- Job: the door in a tabletop robot's back, opened by a teacher at each battery change.
- Datum: middle of the opening's lower edge, on the wall's outer face; x across, y outward, z up, in mm.
- Wall 2.5 thick; opening 72 wide and 64 high, corner radius 3. A lug 11 wide hangs into its top edge down to z 57.5, with an M3 threaded insert at z 63, flush with the outer face. Behind the wall, the free room goes on 3.5 below the opening.
- Battery pack behind: its end, 35 × 18, lies at y −6, centred at z 9.4. A foam pad, 16 × 14 × 8, must press on it, squeezed by about 30%.
- Two 3 mm battery wires leave the pack's end at x 11.5 and 15, bend up to a plug that ends at y −6, and need room outside it.
- Warm air and any gas from the pack must get out.
- Indoors; light finger loads. 200 a year.

The wires need depth behind the door, so it is a shallow box, 78 × 70 mm, standing 8 mm off the wall with a 2 mm skin. It overlaps the opening by 3 mm all round.

One screw has to be enough for a quick change. Two tongues, 8 mm wide and 3 mm thick, hook 2.1 mm behind the lower edge, and a countersunk M3 × 12 at the top goes through a solid boss. That puts 4 mm of screw past the wall's face, enough to fill a 3 mm insert. Two side lips enter the opening by 2 mm with 0.3 mm of play.

A block on the inside brings the foam's seat to 5.6 mm from the pack, which squeezes the 8 mm pad by 30%. Seven slots of 3 × 30 mm let air out.

It is printed in PETG on its outer face. The hooks rise at 45°, so they need no support.

The part in FreeCAD (millimetres):

```python
"""Battery door. The brief's datum lies at x 0, y 52, z 20 here; the axes run the same way."""

import FreeCAD as App
import Part
from FreeCAD import Vector

M3_CLEAR = 3.4
M3_SINK = 6.7
FIT, SLIDE, EDGE = 0.2, 0.3, 0.8  # play of the tongues; play of the lips, a side; chamfers are half of EDGE
WALL = 2.5
BACK_Y = 52
HATCH = (72, 64, 3)
HATCH_Z = 20
DOOR, DOOR_Z, DOOR_DEPTH, DOOR_WALL = (78, 70, 6), 17, 8, 2
DOOR_SCREW_Z = 83
TONGUE, TONGUE_X, TONGUE_HOOK, DOOR_LIP = (8, 3), 14, 2.3, (1.5, 20, 2)  # tongue: width, thickness; lip: thickness, length, reach
VENTS, VENT_Z = (7, 8, 3, 30), 59  # count, pitch, width, length
BATTERY, BATTERY_Y, BATTERY_Z = (35, 78, 18), 7, 20.4  # 72 of cells and 6 of protection board; its length runs along y
BATTERY_PAD, PAD_GAP = (16, 14, 8), 5.6  # foam at each end, squeezed 30%; 24 to 36% with a pack 1 shorter or longer
BOSS_D = 8
PACK_REAR = BATTERY_Y + BATTERY[1] / 2
PACK_MIDDLE_Z = BATTERY_Z + BATTERY[2] / 2


def rounded_block(width, height, radius, y, depth, z):
    """Block centred on x 0 and z, from y to y + depth, with its corners rounded about y."""
    block = Part.makeBox(width, depth, height, Vector(-width / 2, y, z - height / 2))
    return block.makeFillet(radius, [e for e in block.Edges if e.BoundBox.YLength > depth / 2])


def upright_slot(length, width, x, y, z, depth):
    """Slot centred on x and z, its length along z, from y to y + depth."""
    r, s = width / 2, length / 2 - width / 2
    low_left, low_right = Vector(x - r, y, z - s), Vector(x + r, y, z - s)
    high_left, high_right = Vector(x - r, y, z + s), Vector(x + r, y, z + s)
    outline = Part.Wire([
        Part.Arc(low_left, Vector(x, y, z - s - r), low_right).toShape(),
        Part.makeLine(low_right, high_right),
        Part.Arc(high_right, Vector(x, y, z + s + r), high_left).toShape(),
        Part.makeLine(high_left, low_left),
    ])
    return Part.Face(outline).extrude(Vector(0, depth, 0))


DOOR_SCREW_AT = Vector(0, BACK_Y + DOOR_DEPTH, DOOR_SCREW_Z)

# Hooks in at the bottom and takes one screw at the top; behind it lie the pack, its plug and the fuse
floor, behind = BACK_Y + DOOR_DEPTH - DOOR_WALL, BACK_Y - WALL - FIT
door_middle_z = DOOR_Z + DOOR[1] / 2
door = rounded_block(*DOOR, BACK_Y, DOOR_DEPTH, door_middle_z)
rim = [e for e in door.Edges if e.CenterOfMass.y > BACK_Y + DOOR_DEPTH - 0.01]
door = door.makeChamfer(EDGE / 2, rim)

cavity = rounded_block(DOOR[0] - 2 * DOOR_WALL, DOOR[1] - 2 * DOOR_WALL, DOOR[2] - DOOR_WALL,
                       BACK_Y, floor - BACK_Y, door_middle_z)
boss = upright_slot(2 * BOSS_D, BOSS_D, 0, BACK_Y, DOOR_SCREW_Z + BOSS_D / 2, floor - BACK_Y)
door = door.cut(cavity.cut(boss))

# seat of the rear pad
seat_y = PACK_REAR + PAD_GAP
seat = rounded_block(BATTERY_PAD[0] + 1, BATTERY_PAD[1] + 1, 0.5, seat_y, floor - seat_y, PACK_MIDDLE_Z)

low, high, tip = HATCH_Z + FIT, HATCH_Z + FIT + TONGUE[1], behind - TONGUE_HOOK
profile = [(floor, low), (floor, high), (tip, high), (tip, low - TONGUE_HOOK), (behind, low), (floor, low)]
tongues = []
for s in (-1, 1):
    x = s * TONGUE_X - TONGUE[0] / 2
    outline = Part.makePolygon([Vector(x, y, z) for y, z in profile])
    tongues.append(Part.Face(outline).extrude(Vector(TONGUE[0], 0, 0)))

lips = []
lip_y = BACK_Y - DOOR_LIP[2]
lip_x = (HATCH[0] - 2 * SLIDE - DOOR_LIP[0]) / 2
for s in (-1, 1):
    lip = Part.makeBox(DOOR_LIP[0], floor - lip_y, DOOR_LIP[1],
                       Vector(s * lip_x - DOOR_LIP[0] / 2, lip_y, HATCH_Z + HATCH[1] / 2 - DOOR_LIP[1] / 2))
    ends = [e for e in lip.Edges if e.BoundBox.ZLength > DOOR_LIP[1] / 2 and e.CenterOfMass.y < lip_y + 0.01]
    lips.append(lip.makeChamfer(EDGE / 2, ends))

door = door.multiFuse([seat] + tongues + lips).removeSplitter()

for i in range(VENTS[0]):
    x = (i - (VENTS[0] - 1) / 2) * VENTS[1]
    door = door.cut(upright_slot(VENTS[3], VENTS[2], x, floor, VENT_Z, DOOR_WALL))

door = door.cut(Part.makeCylinder(M3_CLEAR / 2, DOOR_DEPTH, DOOR_SCREW_AT, Vector(0, -1, 0)))
door = door.cut(Part.makeCone(M3_SINK / 2, 0, M3_SINK / 2, DOOR_SCREW_AT, Vector(0, -1, 0)))

result = door
Part.show(result)
```
